An electric lifting strut pushes with 64 kN at its motor's rated current, and with up to 73 kN at the drive's limit. Its moving rod is yours. Heights are from the rod's foot.

The foot is pressed 25 mm deep into a carrier bored for 45 mm, and two 8 mm dowels hold it there at +12.5. At the other end an eye piece bears on the rod's end face at +720, with a 35 mm spigot pressed 25 mm in. A 10 mm dowel crosses this joint, 12.5 mm below the end face. A 25 mm drive screw runs up inside the rod as far as +345.

The rod slides 337 mm through a bronze bush and a rubber wiper, both for 45 mm. Fully out, the strut measures 1,690 mm between its pins. It sees rain, dust and cement, and now and then a pull. There are two struts on each machine, so 300 a year.

The screw inside calls for a tube, and the bush sets 45 mm outside. A 34 mm bore leaves 4.5 mm round the screw. The section is then 682 mm², and 73 kN gives 107 MPa. At the upper dowel hole about 528 mm² is left, for 138 MPa.

Buckling matters more. If the whole 1,690 mm strut were this tube, it would hold π² × 210,000 × 135,700 / 1,690² = 98 kN, a third more than the greatest push.

I take C45, saw it to 720 mm, grind the outside for the bush and wiper, and chrome it against rust and cement. The top is bored to 35 mm for 27 mm, so that the eye's spigot presses into a machined seat with 2 mm to spare. Cross holes of 8 and 10 mm take the dowels, which carry the pull.

Left sharp, the foot would shave the carrier's bore, and the top would cut the wiper, which is slipped on over it before the eye. So each end has a lead-in outside, 2 mm long at 20 degrees, down to 43.5 mm, and the 35 mm bore has a 0.5 mm chamfer. The wiper passes the 10 mm hole too, so I countersink that to 12 mm outside, and have the edges of all cross holes polished round before chroming.

This leaves 471 mm² of the upper end face for the eye to bear on. 73 kN gives 155 MPa there, the most in the rod, and about half of what C45 yields at.

The model, in CadQuery:

```python
"""Push tube."""

from math import hypot, radians, tan
import cadquery as cq

LIFT_FOOT = (860, 555)
NUT_Z = 519
CARRIER_L = 110
PUSH_D = 45
PUSH_BORE = 35
PUSH_SEAT = 25
EYE_NECK = 130
BOOM_Z = 1610
BOOM = 125
HOOD_H = 80
REACH_Z = BOOM_Z + BOOM / 2 + HOOD_H / 2
LIFT_TOP = (-20, REACH_Z)  # the strut's upper pin


def span(a, b):
    return hypot(b[0] - a[0], b[1] - a[1])


LIFT_L = span(LIFT_FOOT, LIFT_TOP)
PUSH_Z = NUT_Z + CARRIER_L - PUSH_SEAT
PUSH_L = LIFT_L - EYE_NECK - PUSH_Z


def make_push_tube():
    r = PUSH_D / 2
    bore = (PUSH_BORE - 1) / 2
    seat = PUSH_BORE / 2
    seat_z = PUSH_L - PUSH_SEAT - 2
    lead = 2 * tan(radians(20))
    part = (
        cq.Workplane("XZ")
        .moveTo(bore, 0)
        .lineTo(r - lead, 0)
        .lineTo(r, 2)  # lead-ins for the carrier and the wiper
        .lineTo(r, PUSH_L - 2)
        .lineTo(r - lead, PUSH_L)
        .lineTo(seat + 0.5, PUSH_L)
        .lineTo(seat, PUSH_L - 0.5)  # for the eye's spigot
        .lineTo(seat, seat_z)
        .lineTo(bore, seat_z)
        .close()
        .revolve(360, (0, 0), (0, 1))
    )
    dowels = cq.Workplane("YZ", origin=(0, 0, PUSH_SEAT / 2)).circle(8 / 2).extrude(PUSH_D, both=True)  # dowels
    part = part.cut(dowels)
    for s in (-1, 1):
        side = cq.Plane(origin=(s * r, 0, PUSH_L - PUSH_SEAT / 2), xDir=(0, 1, 0), normal=(s, 0, 0))
        part = part.copyWorkplane(cq.Workplane(side)).cskHole(10, 12, 90, depth=PUSH_D / 2)  # the wiper is slipped on over this hole
    return part


result = make_push_tube()
```
